A small plush mouse needs ears, two per toy and 200,000 a year, with one part serving left and right. Each is caught in a seam between two panels of 3 mm plush. The seam is left open over 5.5 mm for the root, which must reach through to the backing so that the stitches hold it. The ear should stand at least 15 mm out of the fur, look round and hollow from the front, and spring back after being squashed in a hand or a carton. It will be stroked and tugged by children, so no hard edges. There is no joint and nothing to clear around it.

A flat disc would flop and look the same from every side, so the ear gets its stiffness from shape. I press 1 mm felt over a heated pad into a cup and trim it at the rim. Felt does not fray when cut and is soft at the edge.

The bowl has a radius of 8.5 mm and runs out into a narrow fold of 2.5 mm radius. The fold widens quickly from its round end: it is 5.5 mm wide after 2 mm, and 7 mm where it leaves the 3 mm plush. So it must be pinched by 1.5 mm there to pass the 5.5 mm opening, which an open fold of 1 mm felt allows, and the folded felt is stiff where the ear would otherwise bend. The whole piece is about 26 mm long, of which some 17 mm stands out once the root is in the seam.

Of the other 9 mm, 3 mm is only the thickness of the plush. If the root ended there, at the backing, the stitches would have no felt beyond them to hold, so a tug could pull the ear out, and it is small enough for a child to choke on. So the trim leaves a flat tongue at the root's end, 5 mm wide and 6 mm long, to be sewn into the seam. Felt alone is too weak there: a firm wool felt tears at about 3.4 N/mm², so the tongue's 5 mm² give way at 17 N, and EN 71-1 pulls a toy's ear with 90 N. So a woven polyester tape, 5 mm wide, is also sewn down the middle of the ear's back, from near the bowl's rim to the tongue's end, and the seam is stitched twice through tape and tongue. The mouse's hard shell lies right behind the plush, so the tongue is then folded flat against the backing. With a tape of 0.3 mm it lifts the plush there by 1.3 mm, which the pile hides. The model below has the tongue, still straight, but not the tape. Sewn ears must then be pulled with 90 N before the mouse is sold.

The rim is cut above the bowl's centre, which leaves its wall leaning about 20° there, so the ear lifts off the pad. It is symmetrical about its length and fits either side.

The part in build123d (millimetres):

```python
"""Ear."""

import math
from build123d import *

EAR_R, EAR_ROOT_R, EAR_LENGTH, EAR_T, EAR_TILT = 8.5, 2.5, 10, 1, 17
TONGUE_LENGTH, TONGUE_W = 6, 5  # sewn into the seam, with a polyester tape that runs down the ear's back
cos, sin, tan = (lambda a, f=f: f(math.radians(a)) for f in (math.cos, math.sin, math.tan))
CUT = Mode.SUBTRACT


def ear_form(inset):
    """A round bowl that runs out into a narrow fold at its root; the rim lies in z = 0."""
    lean = math.degrees(math.asin((EAR_R - EAR_ROOT_R) / EAR_LENGTH))
    root, bowl = EAR_ROOT_R - inset, EAR_R - inset
    with BuildPart(mode=Mode.PRIVATE) as form:
        with BuildSketch(Plane.XY.rotated((0, EAR_TILT, 0))):
            with BuildLine():
                a, b = (-root * sin(lean), root * cos(lean)), (EAR_LENGTH - bowl * sin(lean), bowl * cos(lean))
                RadiusArc((-root, 0), a, root)
                Line(a, b)
                ThreePointArc(b, (EAR_LENGTH, bowl), (EAR_LENGTH + bowl, 0))
                Line((EAR_LENGTH + bowl, 0), (-root, 0))
            make_face()
        revolve(axis=Axis((0, 0, 0), (cos(EAR_TILT), 0, -sin(EAR_TILT))))
    return form.part.rotate(Axis((0, 0, 0), (cos(EAR_TILT), 0, -sin(EAR_TILT))), -90)


with BuildPart() as ear:
    add(ear_form(0))
    # the tongue lies flat in the rim's plane; the split takes off its lower half
    Box(EAR_ROOT_R + TONGUE_LENGTH, TONGUE_W, 2 * EAR_T, align=(Align.MAX, Align.CENTER, Align.CENTER))
    add(ear_form(EAR_T), mode=CUT)
    split(bisect_by=Plane.XY)

result = ear.part
```
